Two identical cushions stop the piston of an air cylinder, one at each end of its stroke, so 6,000 are needed a year. Each is carried on a 41 mm hub with a neck 39.6 mm in diameter and 3 mm wide, next to a flat face. The opposite face, a flat ring from 42.6 to 75.4 mm diameter, lands on it.

The moving parts and load come to 4.2 kg at 0.5 m/s, with up to 5,027 N of air force still pushing. Metal meets metal after 1.8 mm of squeeze. When the piston starts back, air must reach the faces that the cushion covers. The air may carry oil, and the temperature runs from -20 to 70 °C. Fitting should need no tools and no attention to which way round.

NBR stands oil, and at 90 Shore A it is stiff enough for a thin ring. Compression moulding gives the ring and its air ways in one step.

The ring fills the 3 mm neck and is 70 mm across. Its hole is 39 mm, so it stretches 0.6 mm over the neck and stays put. The landing area, less the air ways, is about 2,300 mm², so the full air force presses at 5,027 / 2,300 = 2.2 MPa. I estimate 0.35 mm of squeeze under that force, and 0.8 mm at full speed. Both are to be tested, most of all in the cold.

Three grooves, 3 mm wide and 1.2 mm deep, cross each face from hole to rim and let the air in. Those on one face lie midway between those on the other, so 1.8 mm of rubber remains under each, and the ring works either way up.

CAD program (CadQuery, mm):

```python
"""Long bumper."""

import cadquery as cq

HUB_WALL = 3.5  # of the front cover's hub round the bush
HUB_NECK = 0.7  # a bumper snaps into a neck of this depth, on that hub and on one behind the piston
BUMPER_THICKNESS = 3
BUMPER_STRETCH = 0.6  # on the diameter of its neck
BUMPER_GAPS, BUMPER_GAP_WIDTH, BUMPER_GAP_DEPTH = 3, 3, 1.2  # air ways across each face, so that it fits either way up

bush_d = 34
bumper_d = 70

hub_d = bush_d + 2 * HUB_WALL
neck_d = hub_d - 2 * HUB_NECK

result = (
    cq.Workplane("XY")
    .circle(bumper_d / 2)
    .circle((neck_d - BUMPER_STRETCH) / 2)
    .extrude(BUMPER_THICKNESS)
)

for z, start in ((BUMPER_THICKNESS, 0), (0, 180 / BUMPER_GAPS)):
    gaps = (
        cq.Workplane("XY", origin=(0, 0, z))
        .polarArray(bumper_d / 2, start, 360, BUMPER_GAPS)
        .box(bumper_d / 2, BUMPER_GAP_WIDTH, 2 * BUMPER_GAP_DEPTH)
    )
    result = result.cut(gaps)
```
